Between a robot arm's shoulder drum and its upper arm there is a gap to bridge.

Take the shoulder axis as datum. The drum is an aluminium cylinder of 82 mm radius, 84 mm long along that axis, with its rims chamfered by 1 mm at one end and 3 mm at the other. The arm starts from a flat aluminium plate, 80 mm across the axis and 124 mm along it, whose underside is 93 mm from the axis, with a 40 mm hole through its middle; on it stands a 70 mm square tube. Two fixed cheeks flank the drum, with their inner faces 88 mm apart. Drum and part swing between them, and the plate passes over their rounded tops, which reach 90 mm from the axis at most.

Your part must carry the shoulder drive's peak of 550 N m from drum to plate. It is out in the weather. 60 a year.

A flat plate laid on a cylinder touches it along one line, and here it doesn't even reach: 11 mm are missing at the crown. The piece between must be flat above and hollowed below.

I saw it from 70 × 70 × 4 mm square tube in 6061 aluminium, the size of the tube above, so that the walls line up through the plate. A mouth of 82 mm radius is milled into the lower end. The walls are then 11 mm high at the crown and 19 mm at the sides, and they meet the drum all round for a continuous weld. The hole in the plate vents the space inside.

The tube's section modulus is about 21,000 mm³, so 550 N m gives 26 MPa, which leaves room for the softening beside the welds. A solid block would be heavier and harder to heat for welding.

At 70 mm wide it leaves 7 mm of drum on each side, and 9 mm to each cheek. Less the chamfers, the weld bead has 6 mm at one end and 4 mm at the other, so its leg there must not exceed 4 mm, the tube's wall. It is painted with the finished arm.

The model, in CadQuery:

```python
"""Drum saddle."""

import cadquery as cq

UPPER_TUBE = (70, 70, 4, 6)
SHOULDER_DRUM_R = 82
SHOULDER_DRUM_W = 42
COLLAR_Z = 93


def box_section(size, length):
    width, height, wall, r = size
    outer = cq.Workplane("XY").rect(width, height).extrude(length).edges("|Z").fillet(r)
    inner = (
        cq.Workplane("XY")
        .rect(width - 2 * wall, height - 2 * wall)
        .extrude(length)
        .edges("|Z")
        .fillet(r - wall)
    )
    return outer.cut(inner)


drum = cq.Workplane("XZ").circle(SHOULDER_DRUM_R).extrude(SHOULDER_DRUM_W, both=True)
saddle = box_section(UPPER_TUBE, COLLAR_Z).cut(drum)

result = saddle
```
